Each belt of a small tracked robot runs over two of these wheels. Axial distances are from the wheel's inner face, outwards.

- Shaft: 3.96 mm across with a flat 1.5 mm from the axis, from 1.7 to 6.6 mm, where a 6 mm retaining clip follows.
- The housing's hub, up to 12 mm wide, reaches 0.9 mm past the inner face, and a bush flange 7.5 mm wide reaches 1.5 mm. Hair should find no straight way in.
- Belt: inside radius 18.5 mm, 30 teeth to a full turn, 1.2 mm high, 1.9 mm wide at the root and 1.4 at the tip. The teeth lie from 1.25 to 6.95 mm.
- A cover closes the outer face at 7.1 mm. Its five hooks are 4 mm wide; their barbs reach 15.85 mm radius and catch 3.5 mm behind that face.
- Torque 0.064 N m; 100 N across the wheel at worst.
- 240,000 a year.

Belt teeth slide in and out at every turn, so the wheel is moulded in acetal, which runs well dry.

The rim has 30 pockets, 1.4 mm deep and 0.5 to 0.6 mm wider than the teeth, so a slightly stretched belt still drops in. They start behind a flange 1.1 mm thick. That flange and the cover hold the teeth sideways, with 0.15 mm at each end. The pockets are open towards the cover, so the mould pulls straight out.

A recess 13 mm wide in the inner face surrounds the housing's hub. The way in for hair then turns a corner before it reaches the shaft.

The bore is 3.92 mm with a flat: a light press, with the flat carrying the torque. The hub ends at 6.45 mm, just short of the clip. A thin web and five ribs join hub and rim without thick lumps. Between the ribs, five windows let the mould form the ledges for the cover's hooks from the inner side, with no slides.

The part in CadQuery (millimetres):

```python
"""Wheel."""

from math import radians, tan
import cadquery as cq

DRAFT = 0.6
AXLE_Z = 20.5
FRONT_BOSS_D = 12
TRACK_T = 2
TOOTH_H = 1.2
TOOTH_ROOT = 2
TOOTH_TIP = 1.4
WHEEL_TEETH = 30
WHEEL_R, WHEEL_X, WHEEL_W, FLANGE_T, RIM_R = AXLE_Z - TRACK_T, 21.4, 7.1, 1.1, 15.5
SPOKES = 5
HOOK_W = 4
HOOK_L = 3.5
BARB = 0.35
STUB_D = 4
FLAT_DEPTH = 0.5
WHEEL_SEAT_X = 23.1
WHEEL_CLIP_X = 28


def rib(x0, x1, y0, y1, root, tip, draft=DRAFT):
    """A drafted rib or block, of these sizes at its tip."""
    grow = (tip - root) * tan(radians(draft))
    return (
        cq.Workplane("XY", origin=((x0 + x1) / 2, (y0 + y1) / 2, root))
        .rect(x1 - x0 + 2 * grow, y1 - y0 + 2 * grow)
        .extrude(tip - root, taper=draft)
    )


def bore(x, y, z0, z1, d):
    return cq.Workplane("XY", origin=(x, y, z0)).circle(d / 2).extrude(z1 - z0)


def flat_bore(d, z0, z1):
    """The D hole that is pressed on an axle's flat."""
    flat = (
        cq.Workplane("XY")
        .box(2, d, z1 - z0, centered=(False, True, False))
        .translate((d / 2 - FLAT_DEPTH, 0, z0))
    )
    return bore(0, 0, z0, z1, d - 0.08).cut(flat)


def hook_windows():
    """Through these the mould reaches the ledges on which the cover's hooks catch."""
    catch = WHEEL_W - HOOK_L
    ring = turned(
        (RIM_R - 1.6, -0.1),
        (RIM_R + BARB + 0.12, -0.1),
        (RIM_R + BARB + 0.05, catch),
        (RIM_R - 0.05, catch + 0.2),
        (RIM_R - 1.4, catch + 0.2),
    )
    window = ring.intersect(rib(5, WHEEL_R, -HOOK_W / 2 - 0.4, HOOK_W / 2 + 0.4, -1, WHEEL_W))
    return [window.rotate((0, 0, 0), (0, 0, 1), k * 360 / SPOKES) for k in range(SPOKES)]


def turned(*profile):
    return cq.Workplane("XZ").polyline(profile).close().revolve(360, (0, 0, 0), (0, 1, 0))


seat, floor, hub = WHEEL_SEAT_X - WHEEL_X, WHEEL_R - TOOTH_H - 0.2, WHEEL_CLIP_X - 0.15 - WHEEL_X
recess, hub_r = FRONT_BOSS_D / 2 + 0.6, STUB_D / 2 + 1.4
wheel = turned(
    (0, seat),
    (recess - 0.1, seat),
    (recess, 0),
    (WHEEL_R, 0),
    (WHEEL_R, WHEEL_W),
    (RIM_R, WHEEL_W),
    (RIM_R - 0.1, seat),
    (recess + 1.4, seat),
    (recess + 0.6, seat + 1.5),
    (hub_r + 0.1, seat + 1.5),
    (hub_r, hub - 0.5),
    (hub_r - 0.5, hub),
    (0, hub),
)

# pockets for the belt's teeth
pocket = (
    cq.Workplane("XY", origin=(0, 0, FLANGE_T))
    .polyline([
        (0, -TOOTH_TIP / 2 - 0.2),
        (1.6, -TOOTH_ROOT / 2 - 0.3),
        (1.6, TOOTH_ROOT / 2 + 0.3),
        (0, TOOTH_TIP / 2 + 0.2),
    ])
    .close()
    .extrude(WHEEL_W)
    .val()
)
wheel = wheel.cut(
    cq.Workplane("XY")
    .polarArray(floor, 0, 360, WHEEL_TEETH)
    .eachpoint(lambda loc: pocket.moved(loc))
)

spoke = rib(hub_r - 0.5, RIM_R + 0.7, -0.5, 0.5, seat - 0.2, 5).cut(
    bore(0, 0, 0, seat + 0.5, 2 * recess + 1)
)
for k in range(SPOKES):
    wheel = wheel.union(spoke.rotate((0, 0, 0), (0, 0, 1), (k + 0.5) * 360 / SPOKES))

for window in hook_windows():
    wheel = wheel.cut(window)

result = wheel.cut(flat_bore(STUB_D, 0, hub))
```
